This removable shell closes the rear of a serving robot's head, lets the sound of two speakers out and gives access to the wiring. With x from the middle, y to the rear from the drive wheels' axle and z from the floor, in mm, it meets the front half on the plane y = -18, along an outline that peaks at z = 1500, passes x = ±80 at z = 1474 and 1258, and reaches ear tips at x = ±149, z = 1370; guide strips there reach 10 behind the plane. It stands on a 100 neck ring at z = 1233, centred at y = -18. A post with an M5 thread ends at (0, 109.5, 1370), and the speakers, with 44 cones, face back at (±31, 1342) from y = 80. Steam and wiping are its only duty; 300 a year.

A deep, rounded shell with no load suits ABS sheet, formed in one pull and painted. It leans in 2 degrees from the seam, so it leaves the mould, ear pods included. The wall is 3 mm.

The post sets the depth: the inner face lies at y = 109.7, just 0.2 mm behind the post's end. One M5 screw through a 5.5 mm hole can then be tightened without denting the shell. The strips and the neck ring locate the rest, so a technician opens the head with a single screw.

In front of each speaker are 37 holes of 4 mm, in rings 6.5 mm apart. They form a field 43 mm across, inside the 44 mm cone, and leave 2.5 mm of plastic between rings. They are drilled after forming, since stretching the sheet would distort them.

The model, in CadQuery:

```python
"""Head back."""

import math
import cadquery as cq

BODY_WALL = 3
DRAFT = 2  # degrees by which a half shell leans in from its seam
SEAM = 0.15
FAR = 600  # a cut of this size passes through any shell
BODY_Y = -18  # the seam and the neck's middle lie ahead of the axle
RIGHT = 180  # angle round a section
HEAD_Z, CHIN_Z = 1370, 1233
HEAD_ROWS = [(0, 132, 132, 152, 2.05, 2), (42, 128, 128, 143, 2.05, 2), (82, 105, 106, 113, 2.05, 2), (107, 70, 72, 74, 2, 2), (115, 52, 53, 53, 2, 2),
             (126, 49, 50, 50, 2, 2), (142, 37, 38, 38, 2, 2), (149, 17, 17, 17, 2, 2), (149, 6, 6, 6, 2, 2)]
SPEAKER_X, SPEAKER_Z, GRILLE_D, GRILLE_PITCH = 31, 1342, 4, 6.5
CLEAR = {3: 3.4, 4: 4.5, 5: 5.5, 6: 6.6, 8: 9}  # clearance holes

HEAD = [(-x, *rest) for x, *rest in HEAD_ROWS[:0:-1]] + HEAD_ROWS
HEAD_PLANE = cq.Plane(origin=(0, BODY_Y, HEAD_Z), xDir=(0, -1, 0), normal=(1, 0, 0))  # the head is lofted from ear to ear


def blend(cage, t):
    """The row at t (0 to 1) on the cubic B-spline that the cage controls."""
    knots = [0] * 3 + list(range(len(cage) - 2)) + [len(cage) - 3] * 3
    t *= len(cage) - 3
    k = min(max(int(t), 0), len(cage) - 4)
    rows = cage[k:k + 4]
    for depth in (1, 2, 3):
        shares = [(t - knots[k + j]) / (knots[k + j + 4 - depth] - knots[k + j]) for j in range(depth, 4)]
        rows = [[u + (v - u) * share for u, v in zip(a, b)] for a, b, share in zip(rows, rows[1:], shares)]
    return rows[0]


def skin_point(cage, t, angle, inset=0.0):
    """The point at t along the body and at an angle round it, inset along the normal."""
    if inset:
        round_it = skin_point(cage, t, angle + 0.5) - skin_point(cage, t, angle - 0.5)
        along_it = skin_point(cage, t + 1e-4, angle) - skin_point(cage, t - 1e-4, angle)
        return skin_point(cage, t, angle) - round_it.cross(along_it).normalized() * inset
    x, half, front, back, n_front, n_back = blend(cage, t)
    c, s = math.cos(math.radians(angle)), math.sin(math.radians(angle))
    n = n_back if s > 0 else n_front
    r = (abs(c) ** n + abs(s) ** n) ** (-1 / n)
    u, v, length = r * c, r * s, (front + back) / 2
    lean = -u * math.tan(math.radians(DRAFT))
    v *= 1 - lean * half / length
    return cq.Vector(half * u, v * length + v * v * (back - front) / 2, x)


def skin(cage, inset=0.0, points=20):
    """The rear half lofted through the cage's sections, inset by a wall, a little past its seam."""
    count = 4 * (len(cage) - 3)
    angles = [RIGHT + 210 * (j / points - 0.5) for j in range(points + 1)]
    sections = []
    for k in (0, 0.25, 0.55, *range(1, count), count - 0.55, count - 0.25, count):
        ring = [skin_point(cage, k / count, angle, inset) for angle in angles]
        if k in (0, count):  # the ends are flat
            height = ring[points // 2].z
            ring = [cq.Vector(p.x, p.y, height) for p in ring]
        curve = cq.Edge.makeSpline(ring, parameters=list(range(points + 1)))
        sections.append(cq.Wire.assembleEdges([curve, cq.Edge.makeLine(ring[-1], ring[0])]))
    return cq.Solid.makeLoft(sections)


GRILLE = [(sx * SPEAKER_X + ring * GRILLE_PITCH * math.cos(2 * math.pi * i / max(6 * ring, 1)),
           SPEAKER_Z + ring * GRILLE_PITCH * math.sin(2 * math.pi * i / max(6 * ring, 1)))
          for sx in (1, -1) for ring in range(4) for i in range(max(6 * ring, 1))]


def head_body(inset):
    return cq.Workplane(obj=skin(HEAD, inset).moved(cq.Location(HEAD_PLANE)))


half_space = (
    cq.Workplane("XY", origin=(0, BODY_Y + SEAM / 2, CHIN_Z + SEAM / 2))
    .box(2 * FAR, FAR, FAR, centered=(True, False, False))
)
grille = cq.Workplane("XZ", origin=(0, BODY_Y, 0)).pushPoints(GRILLE).circle(GRILLE_D / 2).extrude(-200)
# one screw holds the rear half on the strips of the front
screw = cq.Workplane("XZ", origin=(0, BODY_Y, 0)).center(0, HEAD_Z).circle(CLEAR[5] / 2).extrude(-200)

result = (
    head_body(0)
    .intersect(half_space)
    .cut(head_body(BODY_WALL))
    .cut(grille)
    .cut(screw)
)
```
